- Holds one end of a conveyor drum's fixed shaft in the frame and lets the supply cable out.
- Datum: drum's end face, z = 0, z outward.
- Frame bracket: face at z 3; takes a nose 35 mm across, 21 over flats, 20 long.
- Shaft: 18 mm, 11.95 over flats, parallel to the bracket's, from its shoulder at z 0 to z 15. It has a seat for an M8 set screw at z 9, square to the flats' normal. Inboard it is round, growing to 20 mm at z −4; an 18 × 1.5 O-ring sits at z −0.9.
- Bearing's inner ring: face at z −4, outside 27 mm; needs 0.25 mm of play.
- Turning rubber lip, 40 mm across, free tip at z 0, in a 49 mm recess.
- Cable 7 mm, leaving straight or sideways; its seal's head is 11.6 mm across and ends at z 16.6.
- Load: 1,000 N and 42 Nm. A cap at the other end shares the 105 Nm of a stall.
- Hosed down. 20,000 yearly.

The nose is solid round a socket and a thread, too thick for a sound die casting, and the stall torque asks for strength. I forge it in 6061 and heat treat to T6. Nose and flats carry draft, 2.5° and 1.5°, so the full 35 × 21 mm is at the flange, where the bracket bears closest to the drum.

A milled socket, 18.05 × 12 mm, takes the shaft's flats. Its floor at z 17 leaves 0.4 mm behind the cable seal's head. The outlet is a slot 9 mm wide at the tip and 6.5 deep, open to one side opposite the set screw. It narrows to about 7.9 mm, so the cable passes and the seal's head can't.

The 45 mm flange gives the rubber lip its track and presses it 0.5 mm. Inboard, a 26 mm hub ends at z −3.75 and stops the bearing ring with the 0.25 mm of play. Its 20.3 mm bore squeezes the O-ring.

The slot weakens the nose: at stall this cap relies on the other one.

The part in FreeCAD (millimetres):

```python
"""Cable cap. The origin is in the drum's end face, but z points into the drum, against the brief's: its z 17 is -17 here."""

from math import radians, tan

import FreeCAD as App
import Part
from FreeCAD import Vector

GROOVE_H = 1.15
RECESS_L = 4
DRAFT = 0.6
DRUM_PLAY = 0.25  # between each cap and its inner ring, which slides on the shaft; warm, the drum outgrows the shaft by 0.15
CAP_D, CAP_FLATS, CAP_L = 35, 21, 20
CAP_TAPER, FLAT_TAPER, OUTLET_TAPER, OUTLET_L = 2.5, 1.5, 5, 6.5
FLANGE_D, FLANGE_TOP, FLANGE_L, FLANGE_RIM = 45, 38, 3, 0.5
CAP_HUB, CAP_FLOORS = 26, (-17, -20)
SET_AT = -9
SET_D = 8
SET_SINK = 10
CAP_TIP, CAP_TOP = -FLANGE_L - CAP_L, RECESS_L - DRUM_PLAY
TANG_D, TANG_W, TANG_PLAY, TANG_CORNER = 18, 12, 0.05, 2.6  # two flats at each end pass the reaction torque to the caps
DUCT_D = 9
CAP_BORE = TANG_D + 2 * GROOVE_H
Z_AXIS = Vector(0, 0, 1)


def lean(depth, angle=DRAFT):
    return depth * tan(radians(angle))


def half_section(*points):
    """The (radius, z) outline of a round piece."""
    corners = [Vector(r, 0, z) for r, z in points]
    return Part.Face(Part.makePolygon(corners + corners[:1]))


def cap_body(drilled, floor):
    """Nose, flange and the hub that stops the main bearing's inner ring. The socket's mouth seats on the shoulders of the shaft's flats."""
    sections = []
    for depth in (0, CAP_L):
        x = FLANGE_D / 2 - lean(depth, FLAT_TAPER)
        y = CAP_FLATS / 2 - lean(depth, FLAT_TAPER)
        z = -FLANGE_L - depth
        sections.append(Part.makePolygon([Vector(-x, -y, z), Vector(x, -y, z), Vector(x, y, z),
                                          Vector(-x, y, z), Vector(-x, -y, z)]))
    nose = Part.makeLoft(sections, True, True)
    # the cone's seam is turned to +y, where the flats cut it away
    cone = Part.makeCone(CAP_D / 2 - lean(CAP_L, CAP_TAPER), CAP_D / 2, CAP_L, Vector(0, 0, CAP_TIP))
    nose = nose.common(cone.rotated(Vector(), Z_AXIS, 90))
    nose = nose.makeFillet(0.8, [e for e in nose.Edges if e.CenterOfMass.z < -FLANGE_L - 1])

    flange = half_section((0, -FLANGE_L), (FLANGE_TOP / 2, -FLANGE_L), (FLANGE_D / 2, -FLANGE_RIM), (FLANGE_D / 2, FLANGE_RIM),
                          (CAP_HUB / 2, FLANGE_RIM), (CAP_HUB / 2, CAP_TOP), (0, CAP_TOP)).revolve(Vector(), Z_AXIS, 360)
    cap = nose.fuse(flange).removeSplitter()

    if drilled:
        bore = half_section((0, 0), (CAP_BORE / 2, 0), (CAP_BORE / 2, CAP_TOP - 0.85), (CAP_BORE / 2 + 0.5, CAP_TOP),
                            (0, CAP_TOP)).revolve(Vector(), Z_AXIS, 360)
        length = TANG_D + TANG_PLAY
        socket = Part.makeBox(length, TANG_W, -floor, Vector(-length / 2, -TANG_W / 2, floor))
        socket = socket.makeFillet(TANG_CORNER, [e for e in socket.Edges if e.BoundBox.ZLength > -floor / 2])

        set_point, inward = Vector(CAP_D / 2, 0, SET_AT), Vector(-1, 0, 0)
        set_hole = Part.makeCylinder(SET_D / 2, CAP_D / 2, set_point, inward)
        set_sink = Part.makeCone(SET_SINK / 2, SET_D / 2, (SET_SINK - SET_D) / 2, set_point, inward)
        cap = cap.cut(bore).cut(socket).cut(set_hole.fuse(set_sink))
    return cap


drilled = True

cap = cap_body(drilled, CAP_FLOORS[0])

# the cable leaves straight or sideways
low, high = DUCT_D / 2, DUCT_D / 2 - lean(OUTLET_L, OUTLET_TAPER)
outlet_end = Part.makeCone(low, high, OUTLET_L, Vector(0, 0, CAP_TIP), Z_AXIS, 180).rotated(Vector(), Z_AXIS, -90)
outlet_side = Part.Face(Part.makePolygon([
    Vector(0, -low, CAP_TIP),
    Vector(0, low, CAP_TIP),
    Vector(0, high, CAP_TIP + OUTLET_L),
    Vector(0, -high, CAP_TIP + OUTLET_L),
    Vector(0, -low, CAP_TIP),
])).extrude(Vector(-CAP_D, 0, 0))
cap = cap.cut(outlet_side.fuse(outlet_end).removeSplitter())

result = cap
Part.show(result)
```
